- Liner in which the main spool of a pump's air valve slides and switches the air.
- Datum: mid length of the valve body's 38 mm bore.
- Body ports along the bore: exhaust at 0, the two air chambers at ±14, supply at ±28 and signals at ±57 mm.
- Spool: ground stainless, 21.97 mm, 94 mm long, moving ±7 mm. Its two grooves are 19 mm wide, centred 14 mm either side of its middle. It has no seals of its own.
- Rubbery bumpers close both ends at ±60 mm and hold the liner lengthwise.
- Each supply passage is 10 mm in diameter; the liner's ports shouldn't be smaller in area.
- Air at 7 bar, possibly damp; about 300 changeovers a minute.
- It must come out for service.
- 5,000 a year.

With no seals on the spool, the fit does the sealing: the bore is 22 mm, which leaves 0.03 mm. It also has to resist wear. I turn the sleeve from 6061-T6, hard-anodise it and hone the bore to size within the coat.

The spool's grooves fix the port width. A groove of 19 mm must join two ports 14 mm apart, so holes can be 5 mm at most. One such hole is too small, so each port has eight, 157 mm² in all against 79 mm² for the passage. A ring gallery outside, 6 mm wide, feeds them whichever way the sleeve is turned.

Six O-rings lie between and beyond the five ports, in 34.7 mm grooves: (2 - 1.65) / 2 gives 17.5% squeeze. The outside is turned to 37.85 mm, so that it's still an easy fit to draw out after anodising.

The last 6 mm at each end are 3 mm smaller in diameter. Signal air spreads round them and enters by 3.5 mm holes, beyond the spool's furthest reach.

The part in CadQuery (millimetres):

```python
"""Sleeve."""

import cadquery as cq

PORT_PITCH = 14
SLEEVE_D = 38
SLEEVE_END = 60
SPOOL_D = 22
SLEEVE_HOLE = 5
SIGNAL_Z = 57
SLEEVE_NOSE, SIGNAL_HOLE, GALLERY = 6, 3.5, (28, 6)
SLEEVE_PLAY = 0.15
SLEEVE_PORTS = [k * PORT_PITCH for k in range(-2, 3)]
SLEEVE_RINGS = [(k + 0.5) * PORT_PITCH for k in range(-3, 3)]
RING_GROOVE = (34.7, 2.65)  # diameter and width for O-ring 34.5 x 2


def groove(body, places, d, width):
    """Ring grooves round the z axis, down to diameter d."""
    for z in places:
        ring = cq.Workplane("XY", origin=(0, 0, z - width / 2)).circle(d).circle(d / 2).extrude(width)
        body = body.cut(ring)
    return body


def cross_holes(places, d):
    """Cutters along the y axis, right through the sleeve."""
    return cq.Workplane("XZ").pushPoints([(0, z) for z in places]).circle(d / 2).extrude(SLEEVE_D / 2, both=True)


r, nose = (SLEEVE_D - SLEEVE_PLAY) / 2, SLEEVE_END - SLEEVE_NOSE
sleeve = (
    cq.Workplane("XZ")
    .polyline([(SPOOL_D / 2, -SLEEVE_END), (r - 1.5, -SLEEVE_END), (r - 1.5, -nose), (r, 3 - nose), (r, nose - 3), (r - 1.5, nose), (r - 1.5, SLEEVE_END), (SPOOL_D / 2, SLEEVE_END)])
    .close()
    .revolve(360, (0, 0, 0), (0, 1, 0))
)
sleeve = groove(sleeve, SLEEVE_RINGS, *RING_GROOVE)
sleeve = groove(sleeve, SLEEVE_PORTS, *GALLERY)
for angle in range(0, 180, 45):
    sleeve = sleeve.cut(cross_holes(SLEEVE_PORTS, SLEEVE_HOLE).rotate((0, 0, 0), (0, 0, 1), angle))
sleeve = sleeve.cut(cross_holes((SIGNAL_Z, -SIGNAL_Z), SIGNAL_HOLE))

result = sleeve
```
